A drone's motor mount slides over the end of its arm tube. Near the mount's inner end its collar is open below, and this part closes it and takes up the play.

Measured from the tube's axis and the mount's inner end face:
- Tube, 16 mm outside with a 1 mm wall. It has a 3.2 mm hole in its underside, 5 mm from the end face.
- Two flat ears of the mount, undersides level with the tube's axis. Their M2.5 screws come down from above, 12 mm to each side and 5 mm from the end face.
- The opening between tube and mount is 10 mm long at the bottom and narrows to 9.8 mm at the ears.
- The mount must not slide off, even with a slack screw. Something else keeps it from turning.
- Assemblers have no torque feel to rely on: the squeeze must come out right by itself, and the ears must not be bent.
- One spanner-free hand tool for fitting.
- Yearly need: 18,000.

The squeeze is set by a gap, not by the assembler. The cap's top face lies 0.2 mm below the ears when its seat touches the tube. The screws close that gap and then meet a solid stop, which also keeps the ears from bending further.

A 3 mm pip, 1.2 mm high, enters the hole in the tube and passes its 1 mm wall, so the mount stays on even if a screw slackens. Its edge is chamfered to find the hole.

Only one tool can be used, so the nuts must hold themselves. Hexagon pockets of 5.1 mm, 3 mm deep, take M2.5 nuts from below and leave 3.8 mm of material above them.

The saddle is 9.5 mm long, which leaves 0.3 mm in the opening at the ears, and 2.25 mm thick under the tube. A 2 mm flange at the inner end fills out the ears' outer corners. It ends 7 mm below the tube's axis, so it adds no stiffness under the tube. PA6-GF30 is stiff enough to carry the squeeze, and the cap moulds with a simple parting at its top face.

CAD program (build123d, mm):

```python
"""Mount cap. The lower half of the collar's clamp. It holds the two nuts.
x runs outward along the tube's axis, z up; the mount's inner end face lies at x = -47."""

import math
from build123d import *

M25_HOLE = 2.7
DRAFT = 1
LEAD_IN = 0.3
TUBE_D = 16
SEAT_D = 40
COLLAR_BACK = -47
COLLAR_D = 20.5
FLANGE_W = 32
FLANGE_T = 2
EAR_X = -42
EAR_Y = 12
EAR_D = 8.4
CAP_L = 9.5
CAP_GAP = 0.2  # the screws close it, which sets the squeeze and stops the ears from bending further
CAP_EAR_Z = -7
NUT_POCKET_AF, NUT_POCKET = 5.1, 3
PIP_D, PIP_H = 3, 1.2


def rims(part, d):
    """The round edges of that diameter."""
    return part.edges().filter_by(GeomType.CIRCLE).filter_by(lambda e: abs(2 * e.radius - d) < 0.01)


def drafted(sketch, height):
    """The sketch raised from the parting plane z = 0, its walls leaning in by the draft."""
    with BuildPart() as half:
        extrude(sketch, height, dir=(0, 0, 1))
        draft(half.faces().filter_by(lambda f: abs(f.normal_at().Z) < 0.01), Plane.XY, DRAFT)
    return half.part


with BuildSketch() as plan:
    with Locations((COLLAR_BACK, 0)):
        Rectangle(CAP_L, 2 * EAR_Y, align=(Align.MIN, Align.CENTER))
        Rectangle(FLANGE_T, FLANGE_W, align=(Align.MIN, Align.CENTER))
    with Locations((EAR_X, 0)), GridLocations(0, 2 * EAR_Y, 1, 2):
        Circle(EAR_D / 2)
with BuildPart() as cap:
    with Locations(Plane.XY.offset(-CAP_GAP).rotated((180, 0, 0))):
        add(drafted(plan.sketch, COLLAR_D / 2))
    with BuildSketch(Plane.YZ.offset(COLLAR_BACK - 1)):
        Circle(COLLAR_D / 2)
        Rectangle(SEAT_D, -2 * CAP_EAR_Z)
        Circle(TUBE_D / 2, mode=Mode.SUBTRACT)
    extrude(amount=CAP_L + 2, mode=Mode.INTERSECT)
    with BuildSketch(Plane.XY.offset(PIP_H - TUBE_D / 2)):
        with Locations((EAR_X, 0)):
            Circle(PIP_D / 2)  # keeps the mount from sliding off
    extrude(amount=-PIP_H - 1)
    chamfer(rims(cap, PIP_D).sort_by(Axis.Z)[-1], LEAD_IN)
    with Locations((EAR_X, 0, 0)), GridLocations(0, 2 * EAR_Y, 1, 2):
        Hole(M25_HOLE / 2)
    with BuildSketch(Plane.XY.offset(CAP_EAR_Z)):
        with Locations((EAR_X, 0)), GridLocations(0, 2 * EAR_Y, 1, 2):
            RegularPolygon(NUT_POCKET_AF / 2 + NUT_POCKET * math.tan(math.radians(DRAFT)), 6, major_radius=False)
    extrude(amount=NUT_POCKET, taper=DRAFT, mode=Mode.SUBTRACT)

result = cap.part
```
